- Top deck of a six-armed drone's hub. It ties the arm clamps together and carries the electronics, canopy and battery.
- Datum: hub centre. Arms lie every 60 degrees, starting along -y.
- Clamps below: M3 threads at radius 65 and 100 on each arm, 17.5 mm to each side of its line.
- Four M3 posts stand on top at (±75, ±33). They carry a 1.4 kg battery.
- Leads from six motor controllers come up midway between the arms. A plug of 21 x 10 mm with two 5 mm leads comes up around x = -42.
- Each arm brings up to 9 N m of bending, shared with a second plate 32 mm below.
- The canopy leaves 107 mm of radius between the arms and 125 mm along them.
- Outdoors, with dew. 25 a year.

The clamp holes set the outline. It has twelve sides: edges at 107 mm across each arm leave 5.3 mm of material outside the outermost holes, and the edges between arms lie at about 104 mm, inside the canopy.

An arm's 9 N m becomes a couple of 9 / 0.035 = 257 N between its two clamps, spread over several screws, and the second plate shares it. Phenolic laminate of 2 mm is cheap for this and needs no tool. It is routed with a 3 mm cutter, and paint seals the edges against dew.

All screw holes are 3.4 mm, so that 28 screws find their threads. Round 24 mm windows at radius 47 let the controller leads up. On the -x side a 36 x 30 mm window with 10 mm corners replaces the round one, and the plug passes through it with its leads on. A 30 mm hole opens the centre.

The part in OpenSCAD (millimetres):

```openscad
// Upper hub plate.

$fn = 96;

M3_LOOSE = 3.4;
PLY = 2;
ARMS = 6;
TAIL_ANGLE = -90;
CLAMP_R = [65, 100];
CLAMP_PITCH = 35;
UPPER_TIP = [107, 22];
PLATE_CORNER = 6;
WINDOW_R = 47;
WINDOW_D = 24;
CENTRE_HOLE = 30;
PLUG_WINDOW_X = -42;
PLUG_WINDOW = [36, 30, 10];  // the board's main plug comes up through the deck
POST_AT = [75, 33];
SIDES = [-1, 1];
ARM_ANGLES = [for (k = [0 : ARMS - 1]) TAIL_ANGLE + k * 360 / ARMS];
GAP_ANGLES = [for (a = ARM_ANGLES) a + 180 / ARMS];

function polar(radius, angle, across = 0) = [
    radius * cos(angle) - across * sin(angle),
    radius * sin(angle) + across * cos(angle)
];

CLAMP_HOLES = [for (a = ARM_ANGLES, r = CLAMP_R, s = SIDES) polar(r, a, s * CLAMP_PITCH / 2)];
POSTS = [for (sx = SIDES, sy = SIDES) [sx * POST_AT[0], sy * POST_AT[1]]];

module drilled(points, diameter) {
    for (p = points)
        translate(p) circle(d = diameter);
}

module rounded_rectangle(length, width, radius) {
    offset(r = radius)
        square([length - 2 * radius, width - 2 * radius], center = true);
}

module hub_outline(tip) {
    difference() {
        offset(r = PLATE_CORNER) offset(delta = -PLATE_CORNER)
            polygon([for (a = ARM_ANGLES, s = SIDES) polar(tip[0], a, s * tip[1])]);
        drilled([for (a = GAP_ANGLES) polar(WINDOW_R, a)], WINDOW_D);
        drilled([[0, 0]], CENTRE_HOLE);
    }
}

module plate() {
    linear_extrude(height = PLY)
        difference() {
            hub_outline(UPPER_TIP);
            drilled(concat(CLAMP_HOLES, POSTS), M3_LOOSE);
            translate([PLUG_WINDOW_X, 0])
                rounded_rectangle(PLUG_WINDOW[0], PLUG_WINDOW[1], PLUG_WINDOW[2]);
        }
}

plate();
```
